A cord winch swivels on a vertical 10 mm shaft, and this part keeps the shaft from lifting out of its lower bearing, a 6800 whose inner ring is 12.9 mm outside. Heights are below that bearing's underside. The shaft ends at 6 mm and has a 3.1 mm hole through one wall at 3.5 mm. Inside it sits a potentiometer's 6.35 mm shaft, with a flat 2.68 mm from the axis facing that hole; it must turn with the winch. The potentiometer's bush begins at 7 mm, and two pillars leave a free circle 28 mm across. The cord can pull upward with 20 N at most. Ten a year, in a dry place.

One M3 set screw can do both jobs. It passes through the collar and the shaft's cross hole and presses on the potentiometer's flat. The collar is then held by the screw's body in the hole, not just by friction, and the potentiometer turns with the winch. The 20 N pull is small for that.

The collar is turned from 6061-T6 bar and tapped. At 18 mm outside and 10.1 mm bore, its wall gives nearly 4 mm of M3 thread, about eight pitches. A 6 mm set screw standing on the flat ends just below the surface.

It is 6 mm high and leaves 1 mm to the potentiometer's bush. The top millimetre is stepped down to 12.6 mm, so it touches only the bearing's inner ring and doesn't drag on the outer one.

CAD program (CadQuery, mm):

```python
"""Yaw collar. z runs up from its lower end; the bearing's underside is at z = 6."""

import cadquery as cq

BEARINGS = {"608": (8, 22, 7, 12.5), "684": (4, 9, 4, 5.6), "685": (5, 11, 5, 6.9), "6800": (10, 19, 5, 12.9), "6801": (12, 21, 5, 14.9), "6802": (15, 24, 5, 17.9)}  # bore, outside, width, inner ring
LEAD_IN = 0.3
ABUT_D = 12.6
ABUT = 1
SPACER_PLAY = 0.1
COLLAR = 6
COLLAR_D = 18

COLLAR_SCREW_Z = (COLLAR - ABUT) / 2

bore = BEARINGS["6800"][0] + SPACER_PLAY
collar = (
    cq.Workplane("XZ")
    .polyline([
        (bore / 2, 0),
        (COLLAR_D / 2, 0),
        (COLLAR_D / 2, COLLAR - ABUT - LEAD_IN),
        (COLLAR_D / 2 - LEAD_IN, COLLAR - ABUT),
        (ABUT_D / 2, COLLAR - ABUT),
        (ABUT_D / 2, COLLAR),
        (bore / 2, COLLAR),
    ])
    .close()
    .revolve(360, (0, 0, 0), (0, 1, 0))
)
screw_hole = cq.Workplane("YZ", origin=(0, 0, COLLAR_SCREW_Z)).circle(3 / 2).extrude(COLLAR_D / 2)

result = collar.cut(screw_hole)
```
